Machine users bore these gripping jaws to fit their own round work, 23 to 165 mm across, and each then presses on it with up to 8.2 kN. Three stand 120° apart on slides whose teeth (1.5 mm × 60°) run from 43.3 to 78.5 mm radius; from the teeth's pitch line, a 12 mm tongue rises 3 mm, two M10 cap screws 20 mm apart pull down, the inner one at 45 mm radius, and a guard plate lies 2.3 mm below, out to 42.7 mm. Nothing may rise more than 50 mm above that line or pass 120 mm radius with the slide 2.6 mm out, and the yearly need is 1,800.

The user has to cut this jaw, so it stays soft: C45, milled from bar and oiled. Tongue slot and serration are cut from one zero, so they stay true to each other.

It is 72 × 31 × 31 mm. With the inner screw at 45 mm radius the nose stands at 8 mm, which leaves metal to bore for 23 mm work. The nose is 12 mm wide with bevelled sides, so three jaws close with about 8 mm between neighbours.

The screws stand 15 and 35 mm from the heel. Turned round and back in mesh, the jaw spans 30.5 to 102.5 mm radius, and a step bored for 165 mm work keeps 20 mm of metal behind it.

Screw seats are 19.5 mm deep. The heads lie 9.5 mm below the top, which leaves room for a shallow step, with 7 mm between them and the tongue slot. Teeth cover the rear 40 mm; ahead of them the underside is relieved to 1 mm above the pitch line.

CAD program (build123d, mm):

```python
"""Top jaw. Soft jaw, to be bored to the work. Origin: under the nose, on the serration's pitch line."""

from collections import namedtuple
from math import radians, tan
from build123d import *

HoleSize = namedtuple("HoleSize", "drill depth mouth tap pitch tap_depth", defaults=(0, 0, 0, 0))
DRILL_POINT = 118
EDGE = 0.5
TOOTH_PITCH, TOOTH_ANGLE, TOOTH_CREST = 1.5, 60, 0.4
TOOTH_ROOT = TOOTH_PITCH / 4 / tan(radians(TOOTH_ANGLE / 2))
TONGUE_W, JAW_SCREW_PITCH = 12, 20
JAW_L, JAW_W, JAW_H = 72, 31, 31
NOSE_W = 12
NOSE_ANGLE = 30
NOSE_L = (JAW_W - NOSE_W) / 2 * tan(radians(NOSE_ANGLE))
JAW_RELIEF_L, JAW_RELIEF_H = 31.5, 1
JAW_GROOVES = round((JAW_L - JAW_RELIEF_L) / TOOTH_PITCH) + 1
JAW_SLOT_H = 4.5
JAW_HEEL = 15
JAW_SCREW_X = (JAW_L - JAW_HEEL - JAW_SCREW_PITCH, JAW_L - JAW_HEEL)
JAW_SCREW_SEAT, JAW_SCREW_HOLE = HoleSize(17, 19.5, 18.5), HoleSize(11, JAW_H)


def both_sides(half):
    """A whole outline from its half on the +y side."""
    return [(x, -y) for x, y in half] + half[::-1]


def turned(outline):
    """A solid of revolution about z from its (radius, z) corners."""
    with BuildPart() as solid:
        with BuildSketch(Plane.XZ):
            Polygon(*outline, align=None)
        revolve(axis=Axis.Z)
    return solid.part


def drill(size, places, flat=False):
    """Cuts a hole, with its mouth and thread, down the z axis of each place in the piece being built."""
    core, wide = size.drill / 2, (size.tap or size.drill) / 2
    mouth = max(size.mouth / 2, wide)
    point = 0 if flat else core / tan(radians(DRILL_POINT / 2))
    outline = [(0, 1.5), (mouth, 1.5)]
    if mouth > wide:
        outline += [(mouth, 0), (wide, wide - mouth)]
    if 0 < size.tap_depth < size.depth:
        outline += [(wide, -size.tap_depth), (core, -size.tap_depth), (core, -size.depth)]
    else:
        outline += [(wide, -size.depth)]
    cutter = turned(outline + [(0, -size.depth - point)])
    with Locations(*places):
        add(cutter, mode=Mode.SUBTRACT)


def vee(depth, angle, length, root=0):
    """A V groove along y, centred, its root on z = 0 and its opening upward."""
    half = depth * tan(radians(angle / 2))
    with BuildPart() as cutter:
        with BuildSketch(Plane.XZ):
            Polygon((0, 0), (half, depth), (-half, depth), align=None)
            if root:
                fillet(vertices().sort_by(Axis.Y)[0], root)
        extrude(amount=length / 2, both=True)
    return cutter.part


JAW_OUTLINE = both_sides([(0, NOSE_W / 2), (NOSE_L, JAW_W / 2), (JAW_L, JAW_W / 2)])

tooth_gap = vee(TOOTH_ROOT + TOOTH_CREST + 0.1, TOOTH_ANGLE, 2 * JAW_W)
with BuildPart() as jaw:
    with BuildSketch(Plane.XY.offset(-TOOTH_CREST)):
        Polygon(*JAW_OUTLINE, align=None)
    extrude(amount=JAW_H + TOOTH_CREST)
    chamfer(jaw.edges().group_by(Axis.Z)[-1], EDGE)
    # Relief under the nose, tongue slot and serration
    Box(2 * JAW_RELIEF_L, JAW_W, 2 * JAW_RELIEF_H, mode=Mode.SUBTRACT)
    Box(2 * JAW_L, TONGUE_W, 2 * JAW_SLOT_H, mode=Mode.SUBTRACT)
    with Locations(*[(JAW_RELIEF_L + k * TOOTH_PITCH, 0, TOOTH_ROOT) for k in range(JAW_GROOVES)]):
        add(tooth_gap, rotation=(180, 0, 0), mode=Mode.SUBTRACT)
    screws = [(x, 0, JAW_H) for x in JAW_SCREW_X]
    drill(JAW_SCREW_HOLE, screws)
    drill(JAW_SCREW_SEAT, screws, flat=True)

result = jaw.part
```
